Design the shaft that turns a wafer carrier at 20 rpm and brings it cooling water, from an air-filled pot into vacuum.

Datum: the carrier's rear face, with four M8 screws on a 78 mm circle.

**Ahead:** the carrier's bore, 50 mm across and 58 mm deep. Its galleries are at 53 mm (supply), 37 mm (return) and 21 mm (drain, open to the pot's air).

**Behind:**
- fixed sun gear round the flange: 104 mm clear bore as far as 14 mm, then 67 mm as far as 20 mm
- vacuum seal, 60 mm bore: 20 to 44 mm
- bearings, 50 mm bore: 44 to 60 and 84 to 100 mm, then an M50 x 1.5 nut
- fixed water sleeve with PTFE-faced seals for a 45 mm shaft at 140, 163 and 186 mm; supply enters at 151 mm, return leaves at 175 mm
- gear, 126 mm pitch circle, 30 mm bore, 8 mm key: 208 to 228 mm, then an M30 x 1.5 nut

Loads: 80 kg centred 42 mm ahead, 43 N m at the gear, water at 6 l/min and 0.5 MPa. Ten a year.

Shaft, flange and water nose are one turned piece of 304, so there is no joint between water and vacuum inside it. All journals are turned in one chucking and run true to each other.

- **Steps:** 30, 45, 50 and 60 mm, rising toward the 100 mm flange, so each part slides over the smaller seats.
- **Water:** two 8.5 mm bores are gun-drilled from the nose. Supply leaves at the nose's end. The return bore is plugged there and fed from a groove at 37 mm. Flow is 0.0001 m³/s / 57 mm² = 1.8 m/s.
- **Drain:** a 4 mm bore runs out at the tail. Three O-rings on the nose part supply, return, drain and vacuum, so water that passes the middle one ends in the pot.
- **Seal track:** the 45 mm length is relieved at the ports so that the seals pass clear of the holes' edges.
- **Strength:** at the rear bearing the gear's 43 N m / 63 mm x 126 mm = 86 N m gives 7 MPa. Under the keyway, 43 N m on 26 mm gives 12 MPa.

CAD program (CadQuery, mm):

```python
"""Main shaft, along z toward the carrier, whose rear face lies at z = -102."""

import math
import cadquery as cq


def polar(r, angle):
    return r * math.cos(math.radians(angle)), r * math.sin(math.radians(angle))


def circle_of(d, n, start=0, about=(0, 0)):
    return [(about[0] + u, about[1] + v) for u, v in (polar(d / 2, start + 360 * k / n) for k in range(n))]


SIDES, MIDDLE = (-1, 1), ((0, 0),)
BEARINGS = {  # bore, outside, width, over the inner ring
    "6008": (40, 68, 15, 49), "6010": (50, 80, 16, 59.6),
    "6016": (80, 125, 22, 94.4), "6203": (17, 40, 12, 24.4), "6805": (25, 37, 7, 28.8),
}
LEAD_IN = 1  # chamfer where a bearing, seal or wheel is pushed on or in
HOLDERS = 8
CARRIER_ZS = (-102, -22)
CARRIER_PCD = 78
SUPPLY_Z, RETURN_Z, DRAIN_Z = -49, -65, -81  # the drain is open to the air in the pot
NOSE_SEAL_ZS = (-57, -73, -89)
MAIN_BEARING_ZS = (-162, -202)
SLEEVE_PORT_ZS = (-253, -277)
MOTOR_PLATE_Z = -300
SLEEVE_ZS = (MOTOR_PLATE_Z + 0.3, MOTOR_PLATE_Z + 69)
SPUR_ZS = (-330, -310)
MAIN_SEAL = (90, 60, 24)  # outside, bore, length; the shaft's collar in it is the shoulder of the front bearing
MAIN_THREADS = ((50, MAIN_BEARING_ZS[1] + 1, MAIN_BEARING_ZS[1] - 13), (30, SPUR_ZS[0] + 1, SPUR_ZS[0] - 9))
PLANES = {"X": ("YZ", 1), "Y": ("XZ", -1), "Z": ("XY", 1)}  # places across X are (y, z), across Y (x, z)


def turned(points):
    """A half section of (radius, z) revolved about z."""
    return cq.Workplane("XZ").polyline(points).close().revolve(360, (0, 0, 0), (0, 1, 0))


def rod(d, a, b, at=MIDDLE, axis="Z"):
    plane, sign = PLANES[axis]
    return cq.Workplane(plane).workplane(offset=sign * a).pushPoints(at).circle(d / 2).extrude(sign * (b - a))


def ring(outside, bore, a, b):
    return cq.Workplane("XY").workplane(offset=a).circle(outside / 2).circle(bore / 2).extrude(b - a)


def make_key(w, h, length):
    # DIN 6885 A, standing on x = 0
    return cq.Workplane("YZ").slot2D(length, w, 90).extrude(h)


back, shoulder, nut, nose, tail = CARRIER_ZS[0], MAIN_BEARING_ZS[0] + BEARINGS["6010"][2], MAIN_THREADS[0][2], SUPPLY_Z - 3, MAIN_THREADS[1][2]
collar = MAIN_SEAL[1] / 2
part = turned([
    (0, nose), (24, nose), (24.98, nose - 1.5), (24.98, back), (50, back), (50, back - 12), (collar, back - 12),
    (collar, shoulder + 3), (collar - LEAD_IN, shoulder), (25, shoulder), (25, nut + 1),
    (24, nut), (24, SLEEVE_ZS[1]), (22.5, SLEEVE_ZS[1]), (22.5, SPUR_ZS[1] + 3), (21, SPUR_ZS[1]), (15, SPUR_ZS[1]),
    (15, tail + LEAD_IN), (15 - LEAD_IN, tail), (0, tail),
])
for z in (RETURN_Z, DRAIN_Z):  # galleries
    part = part.cut(ring(50, 42, z - 4, z + 4))
for z in NOSE_SEAL_ZS:
    part = part.cut(ring(50, 45.3, z - 2, z + 2))
for s, z in zip(SIDES, SLEEVE_PORT_ZS):  # supply, return
    part = part.cut(rod(8.5, z - 4, nose, [(s * 9, 0)]))
    part = part.cut(rod(7, s * 9, s * 25, [(0, z)], "X"))
    part = part.cut(turned([(22.5, z - 6), (21.5, z - 4), (21.5, z + 4), (22.5, z + 6)]))  # the seals pass clear of the hole's edge
part = part.cut(rod(7, 9, 25, [(0, RETURN_Z)], "X"))
part = part.cut(rod(4, tail, DRAIN_Z + 3, [(0, 8)]))
part = part.cut(rod(3.5, 8, 25, [(0, DRAIN_Z)], "Y"))
part = part.cut(rod(10, nose - 11, nose, [(9, 0)]))
part = part.cut(rod(8, back - 12, back, circle_of(CARRIER_PCD, 4, 180 / HOLDERS)))
part = part.cut(make_key(8, 7, 16).translate((11, 0, sum(SPUR_ZS) / 2)))

result = part
```
